- Task: hold a sliding valve stem on the axis of a hydraulic coupler, end its travel and back its spring, while up to 189 l/min of oil flows past.
- z is measured from the coupler's mouth face toward the port.
- Housing: a 30 mm bore between a ledge (29 mm inside) at z 66.6 and a circlip at z 72. The circlip has a 5.5 mm gap and may sit at any angle.
- Stem: 5.9 mm diameter, ending at z 68 shut and z 73 open.
- The valve's 11 mm shoulder is at z 51.5 when shut and must stop after 5 mm.
- Spring: 11.6 mm inside, 14.6 mm outside, rear end at z 67, pushing portward with 31 to 50 N.
- Fitted through a 30.5 mm port; mineral oil.
- Yearly need: 50,000.

A hub on three legs leaves about three quarters of the ring around it open to the oil. Three legs also centre it in the bore.

The shape has one outline along the axis and two levels, so it can be pressed from powder and sintered with no cutting. At 50,000 a year that pays for the die.

The hub is 11 mm across with a 6 mm bore, leaving 2.5 mm of wall and fitting inside the spring. It runs from z 56.5, where the valve's shoulder stops, to z 72, so the shut stem is still held over more than 10 mm.

The legs are 5 mm thick, from z 67 to 72. Their front faces carry the spring, which keeps the guide against the circlip. Each spans 30° and is 7.7 mm wide at the tip, so none can slip through the 5.5 mm gap. Their tips lie on a 29.9 mm circle. Fillets of 1.5 mm join them to the hub.

The part in FreeCAD (millimetres):

```python
"""Valve guide. Its legs are wider at their tips than the circlip's gap."""

import math

import FreeCAD as App
import Part
from FreeCAD import Vector

CLIP_Z = 72
LIFT = 5  # the valve's travel, from shut until its shoulder meets the hub
SHANK_END_Z = 51.5
HUB_D, HUB_BORE_D = 11, 6
GUIDE_D, LEGS, LEG_ANGLE, LEG_T, LEG_FILLET = 29.9, 3, 30, 5, 1.5
HUB_Z, LEG_Z = SHANK_END_Z + LIFT, CLIP_Z - LEG_T

tip_x = GUIDE_D / 2 * math.cos(math.radians(LEG_ANGLE / 2))
tip_y = GUIDE_D / 2 * math.sin(math.radians(LEG_ANGLE / 2))
centre = Vector(0, 0, LEG_Z)
tip_a = Vector(tip_x, -tip_y, LEG_Z)
tip_b = Vector(tip_x, tip_y, LEG_Z)
outline = Part.Wire([
    Part.LineSegment(centre, tip_a).toShape(),
    Part.Arc(tip_a, Vector(GUIDE_D / 2, 0, LEG_Z), tip_b).toShape(),
    Part.LineSegment(tip_b, centre).toShape(),
])
leg = Part.Face(outline).extrude(Vector(0, 0, LEG_T))

star = Part.makeCylinder(HUB_D / 2, LEG_T, centre)
for i in range(LEGS):
    star = star.fuse(leg.rotated(Vector(0, 0, 0), Vector(0, 0, 1), i * 360 / LEGS))
star = star.removeSplitter()

# the corners between the legs and the hub
corners = [
    e for e in star.Edges
    if e.BoundBox.ZLength > LEG_T / 2
    and math.hypot(e.CenterOfMass.x, e.CenterOfMass.y) < HUB_D
]
star = star.makeFillet(LEG_FILLET, corners)

hub = Part.makeCylinder(HUB_D / 2, LEG_Z - HUB_Z, Vector(0, 0, HUB_Z))
bore = Part.makeCylinder(HUB_BORE_D / 2, CLIP_Z - HUB_Z + 2, Vector(0, 0, HUB_Z - 1))

guide = star.fuse(hub).cut(bore).removeSplitter()
guide = guide.rotated(Vector(0, 0, 0), Vector(0, 0, 1), 90)

result = guide
Part.show(result)
```
